Each sprung wheel of a tracked robot hangs on a swinging arm made of two identical cheeks, one on either side of the wheel. This is the cheek.

Datum is the pivot axis; x forward, y up, arm at its lowest.
- Pivot: a plastic sleeve, 25.8 mm outside.
- Wheel axle at (95, -58) and damper pin at (10, 60): both end in 14.8 mm spigots, 5 mm long.
- A fixed post, 19.85 mm in diameter, stands 48 mm from the pivot at -64 degrees and passes through the cheek. It must end the arm's travel at 0 and at 22 degrees upward.
- Room across the cheek's thickness: 8.5 mm, up to the frame plate. The bolt heads on axle and damper pin are 9.2 mm high; the frame plate is open wherever they swing.
- At full bump each cheek takes 0.75 kN from the wheel, with a lever of 110 mm, and 1.45 kN from the damper.
- Mud, grit and water. Yearly need: 320.

All the interfaces lie in one plane, so a flat laser-cut plate does the whole job. S355 is chosen for its yield, and powder coat keeps the mud off. At 0.06 to 0.1 mm on each wall, the coat would take 0.12 to 0.2 mm from round holes that have only 0.2 mm of play, and it would creep under the bolt heads. So the three round holes are masked before coating, and so is a ring 24 mm across round the axle's and the damper pin's holes, on both faces. The bolt heads are 21.8 mm across, which leaves 1.1 mm all round for a mask that lies off centre. The masked steel is bare and would rust in mud and water, so the three holes and the rings on the wheel's side are smeared with waterproof grease at assembly, and the bare rim round each bolt head once the bolt is tight. The threads are kept free of grease, for their thread lock.

At 6 mm the plate is 1 mm thicker than the spigots are long, so a bolt head clamps the plate and not the spigot's end. It leaves 2.5 mm of the room free.

The stop is a curved slot, 21 mm wide, on the 48 mm radius. Its ends meet the post at both limits, so no separate bump stop is needed.

The outline wraps the holes with 9.5 to 10.5 mm of metal and has a hollow corner between axle and damper pin. The wheel's moment is 0.75 kN × 110 mm = 82 N m. Even if only the strip between the pivot bore and the hollow corner carried it, 22 mm at its narrowest, the stress would be 82,000 / (6 × 22² / 6) = 169 MPa, under half of yield.

CAD program (build123d, mm):

```python
"""Arm plate."""

from functools import cache
from math import acos, atan2, cos, degrees, dist, radians, sin
from build123d import *

UP = (0, 0, 1)
FORE = (1, 0, 0)
LEFT = (0, 1, 0)
CUT = Mode.SUBTRACT
TRACK_IN = 8
TRACK_OUT = 7
TREAD_H = 12
WHEEL_R = 60
WHEEL_Z = WHEEL_R + TRACK_IN + TRACK_OUT + TREAD_H
PLATE_T = 6
PIVOT_Z = 145
ARM_AXLE, ARM_HORN, ARM_STOP, ARM_STOP_AT, ARM_SWING = (95, WHEEL_Z - PIVOT_Z), (10, 60), 48, -64, 22
POST_D = 19.85
SLEEVE_D = 26
PILOT_HOLE = 15


def at(x, y, z, way=UP, across=None):
    """A place whose z points along way."""
    return Location(Plane((x, y, z), across or (FORE if abs(way[0]) < 0.9 else LEFT), way))


def polar(r, angle):
    return r * cos(radians(angle)), r * sin(radians(angle))


def face_of(edges, plane=Plane.XY):
    face = Face(Wire(edges))
    return plane * (face if face.normal_at().Z > 0 else -face)


def tangents(circles):
    """For a band laid anticlockwise round (u, v, radius): the angle of each straight's outward normal."""
    return [degrees(atan2(b[1] - a[1], b[0] - a[0]) - acos((a[2] - b[2]) / dist(a[:2], b[:2]))) for a, b in zip(circles, [*circles[1:], circles[0]])]


def wrapped(circles, plane=Plane.XY):
    """The sketch inside that band; a negative radius makes a hollow corner."""
    normals, edges = tangents(circles), []
    on = lambda c, angle: Vector(*c[:2]) + Vector(*polar(c[2], angle))
    for k, c in enumerate(circles):
        a, b = normals[k - 1], normals[k]
        sweep = (b - a) % 360 - (360 if c[2] < 0 else 0)
        edges += [Edge.make_three_point_arc(on(c, a), on(c, a + sweep / 2), on(c, b)), Edge.make_line(on(c, b), on(circles[(k + 1) % len(circles)], b))]
    return face_of(edges, plane)


def drilled(d, depth, *places):
    """Holes that go down from each place."""
    with Locations(*places):
        Cylinder(d / 2, depth, align=(Align.CENTER, Align.CENTER, Align.MAX), mode=CUT)


def on_face(points, z, way=UP):
    return [at(x, y, z, way) for x, y in points]


def arc_slot(radius, start, sweep, width):
    with BuildSketch() as sketch:
        with BuildLine(mode=Mode.PRIVATE) as line:
            CenterArc((0, 0), radius, start, sweep)
        SlotArc(line.wire(), width)
    return sketch.sketch


def stop_slot(radius, start, swing):
    """The curved slot whose ends meet the stop post."""
    width = 21
    spare = degrees(((width - POST_D) / 2 - 0.1) / radius)
    return arc_slot(radius, start + spare, swing - 2 * spare, width)


@cache
def make_arm_plate():
    top = PLATE_T / 2
    with BuildPart() as part:
        extrude(wrapped([(*polar(ARM_STOP, ARM_STOP_AT - ARM_SWING), 20), (*ARM_AXLE, 18), (66, 20, -34), (*ARM_HORN, 17), (0, 0, 23)]), top, both=True)
        extrude(stop_slot(ARM_STOP, ARM_STOP_AT - ARM_SWING, ARM_SWING), top, both=True, mode=CUT)
        # Powder coat: mask the three round holes, and a ring 24 across round both pilot holes on both faces
        # Waterproof grease at assembly: in the three holes and on the wheel's side rings, and round the bolt heads once they are tight; none on the threads
        drilled(SLEEVE_D, PLATE_T, at(0, 0, top))
        drilled(PILOT_HOLE, PLATE_T, *on_face([ARM_AXLE, ARM_HORN], top))
    return part.part


result = make_arm_plate()
```
